A toy robot carries a curved hose on its back, purely for looks, and children will grab it. It lies in the robot's middle plane and joins two seats on the rear shell; with x forward from the wheel axle and z up from the floor, these are centred at x -53.9, z 74.4 and at x -48.95, z 39.6 mm. The upper seat faces backward and 32 degrees down, the lower one backward and 8 degrees up. From each seat a 6.3 mm bore runs straight forward and ends inside the shell at x -46.5 (upper) and -46.2 (lower), where there is room 8.5 mm across and a screwdriver can reach. The hose may stand back as far as x -75. A pull of 90 N at its middle may not free it, or a child could choke on it. Volume: 200,000 a year.

Nothing flows through this hose, so it can be solid and soft. I mould it in TPE, already curved to a radius of 17.9 mm, so that it doesn't strain against its seats. Twenty-six ribs between 7.3 and 8.7 mm across give the look of a hose. A collar of 12.2 mm covers each seat.

Each end has a 6.2 mm plug for the 6.3 mm bore, then a barb of 8.4 mm with a tapered nose that pushes through. At 90 N each barb holds 45 N on a shoulder of π/4 × (8.4² - 6.3²) = 24 mm², or 1.9 MPa. Soft TPE would fold inward and slip out under that. Each plug therefore has a 2.8 mm core, at least 10.5 mm deep, for a 3.5 × 9.5 screw driven from inside the shell. The screw fills the barb and keeps it from folding. The pull is still to be tested.

The model, in FreeCAD:

```python
"""Hose."""

import math
import FreeCAD as App
import Part
from FreeCAD import Vector

DRAFT = 0.7  # degrees
HOSE_CENTRE, HOSE_R, HOSE_ARC, HOSE_D, HOSE_RIBS = (-46, 57.4), 17.9, (126, 252), (7.3, 8.7), 26
COLLARS = [((-53.9, 74.4), 212, -46.5), ((-48.95, 39.6), 172, -46.2)]  # x, z of the seat, the way it faces, and x of the barb behind it
COLLAR_D, COLLAR_H, COLLAR_R = (12.2, 10.4), 3.6, 1
PLUG_D, PLUG_CORE, BARB_D, BARB_L = 6.2, (2.8, 10.5), 8.4, 3.5  # a screw in each core keeps the barb from folding


def polar(radius, angle, about=(0, 0)):
    return about[0] + radius * math.cos(math.radians(angle)), about[1] + radius * math.sin(math.radians(angle))


def pin_x(d, y, z, x0, x1, draft=DRAFT):
    """A round boss or hole along x, d across at x0, that narrows toward x1."""
    start, way = Vector(x0, y, z), Vector(x1 - x0, 0, 0)
    if not draft:
        return Part.makeCylinder(d / 2, way.Length, start, way)
    return Part.makeCone(d / 2, d / 2 - way.Length * math.tan(math.radians(draft)), way.Length, start, way)


def collar_cone(k, diameters, start, end):
    """A cone on the axis of a hose collar, from start to end, counted outward from its seat."""
    (x, z), facing, _ = COLLARS[k]
    dx, dz = polar(1, facing)
    return Part.makeCone(diameters[0] / 2, diameters[1] / 2, end - start, Vector(x + dx * start, 0, z + dz * start), Vector(dx, 0, dz))


def hose_cores():
    d, deep = PLUG_CORE
    return [pin_x(d, 0, z, barb + BARB_L + 3, min(x - 2.2, barb + BARB_L - deep)) for (x, z), _, barb in COLLARS]


def hoop(angle, d):
    x, z = polar(HOSE_R, angle, HOSE_CENTRE)
    wire = Part.Wire(Part.makeCircle(d / 2))
    wire.Placement = App.Placement(Vector(x, 0, z), App.Rotation(Vector(0, 1, 0), -angle))
    return wire


(first, last), (root, crest) = HOSE_ARC, HOSE_D
pitch = (last - first) / HOSE_RIBS
hoops = [hoop(first + pitch * (k + f), d) for k in range(HOSE_RIBS) for f, d in ((0, root), (0.3, crest), (0.7, crest))]
hose = Part.makeLoft([hoop(first - 4, root), *hoops, hoop(last, root), hoop(last + 3, root)], True, True)
for k, ((x, z), _, barb) in enumerate(COLLARS):
    collar = collar_cone(k, COLLAR_D, 0, COLLAR_H)
    rims = [e for e in collar.Edges if isinstance(e.Curve, Part.Circle)]
    collar = collar.makeFillet(COLLAR_R, [min(rims, key=lambda e: e.Curve.Radius)])
    hose = hose.fuse(collar)
    hose = hose.multiFuse([
        pin_x(PLUG_D, 0, z, x - 2, barb + 0.05, 0),
        pin_x(BARB_D, 0, z, barb + 0.05, barb + 1, 0),
        pin_x(BARB_D, 0, z, barb + 1, barb + BARB_L, 25),
    ])
for core in hose_cores():
    hose = hose.cut(core)

result = hose
Part.show(result)
```
